In a pool robot, a propeller of 63 mm diameter pushes 11 m³/h upward at 2,800 rpm; this piece surrounds it and leads the swirling water straight to the outlet. Heights count from the tops of four posts, 8 mm across, on the motor housing, 23 mm fore and aft and 35 mm to each side of the propeller's axis. Each post takes a 3.5 x 13 mm thread-forming screw, which holds this piece down. The housing's roof lies at -16. The blades turn between about 6 and 20, and an 8 mm screw head on the hub ends at 27.6. The shell above has a 73 mm hole at 53 to 56, and the water must pass through it into the outlet. A 12 mm test finger mustn't reach the blades from intake or outlet. It works in chlorinated water; 30,000 a year.

The propeller needs a close, stiff bore that stays round in water, so I mould it in PP with 30% glass. The bore is 66 mm at its narrowest and opens slightly toward the intake, which leaves about 1.6 mm round the blades. Its upper end, 71.4 mm outside, passes through the shell's hole and stops at 62.

Nine vanes above the propeller take the swirl out and carry a hollow cone in the middle, which clears the screw head. The spaces between them would admit a finger, so nine half vanes stand deep between them, from 19 mm radius to the wall. The largest round opening left is about 8 mm. They stay short, because full vanes would crowd the middle.

At the intake, 20 bars hang down to 0.5 mm above the housing's roof. The four posts fill the remaining places, and the gaps are again about 8 mm. The mould's halves meet at the vanes' lower edges.

The model, in FreeCAD:

```python
"""Flow guide."""

import math

import FreeCAD as App
import Part
from FreeCAD import Vector

DRAFT = 0.7  # degrees, on every moulded wall that has no other
WALL = 2.5
SCREW_HOLE = 3.9
TURRET_TOP = 186
GUIDE_Z, GUIDE_TOP, GUIDE_BORE, GUIDE_SCREW, VANES = 202, 264, 66, (23, 35), 9


def rectangle(x0, x1, y0, y1, z):
    return Part.makePolygon([Vector(x0, y0, z), Vector(x1, y0, z), Vector(x1, y1, z), Vector(x0, y1, z), Vector(x0, y0, z)])


def outline(corners):
    """A face through corners (x, z) in the XZ plane."""
    points = [Vector(x, 0, z) for x, z in corners]
    return Part.Face(Part.makePolygon(points + points[:1]))


def prism(x0, x1, y0, y1, z0, z1):
    """The rectangle from z0 to z1, narrowing that way by its draft; it has its own size at z0."""
    lean = math.tan(math.radians(DRAFT)) * abs(z1 - z0)
    first = rectangle(x0, x1, y0, y1, z0)
    last = rectangle(x0 + lean, x1 - lean, y0 + lean, y1 - lean, z1)
    return Part.makeLoft([first, last], True, True)


def around(shape, angles):
    return [shape.rotated(Vector(0, 0, 0), Vector(0, 0, 1), a) for a in angles]


VANES_FROM, GUARD_BARS = 229, [a for a in range(0, 360, 15) if a % 180 not in (60, 120)]  # the box's four posts stand in for the others
HALF_VANE_R, HALF_VANE_TOP, HALF_VANE = 19, 247, 1.8  # inner end, top and thickness; they lie deep between the vanes, and keep fingers in the nozzle from the propeller


def make_flow_guide():
    """About the propeller's axis; the tops of the posts lie at z = 202."""
    r = GUIDE_BORE / 2
    ring = outline([(r + 2.4, GUIDE_Z), (r + 5.5, GUIDE_Z), (r + 5.5, GUIDE_Z + WALL), (r + 3.4, GUIDE_Z + WALL), (r + 2.7, GUIDE_TOP), (r + 0.4, GUIDE_TOP), (r, VANES_FROM), (r + 0.3, GUIDE_Z + 2)])
    hub = outline([(6.8, VANES_FROM), (9, VANES_FROM), (8.5, 248), (2.5, GUIDE_TOP - 4), (0, GUIDE_TOP - 4), (0, GUIDE_TOP - 7), (1.2, GUIDE_TOP - 7), (6.3, 247.4)])
    ring, hub = [face.revolve(Vector(0, 0, 0), Vector(0, 0, 1), 360) for face in (ring, hub)]

    side = outline([(7.5, VANES_FROM), (r + 1.5, VANES_FROM), (r + 1.5, GUIDE_TOP - 1), (22, GUIDE_TOP - 1), (7.5, 247)])
    side.translate(Vector(0, -3, 0))
    vane = side.extrude(Vector(0, 6, 0)).common(prism(0, 40, -1.1, 1.1, VANES_FROM, GUIDE_TOP))
    parts = [hub] + around(vane, [360 * k / VANES for k in range(VANES)])

    half_vane = prism(HALF_VANE_R, r + 1.5, -HALF_VANE / 2, HALF_VANE / 2, VANES_FROM, HALF_VANE_TOP)
    parts += around(half_vane, [(180 + 360 * k) / VANES for k in range(VANES)])

    parts += around(prism(r + 2.5, r + 5.4, -1, 1, GUIDE_Z + 1, TURRET_TOP + 0.5), GUARD_BARS)  # gaps of 8 keep fingers from the propeller

    for x in (-GUIDE_SCREW[0], GUIDE_SCREW[0]):
        for y in (-GUIDE_SCREW[1], GUIDE_SCREW[1]):
            base = Vector(x, y, GUIDE_Z)
            parts.append(Part.makeCylinder(6, WALL, base).cut(Part.makeCylinder(SCREW_HOLE / 2, WALL, base)))
    return ring.multiFuse(parts).removeSplitter()


result = make_flow_guide()
Part.show(result)
```
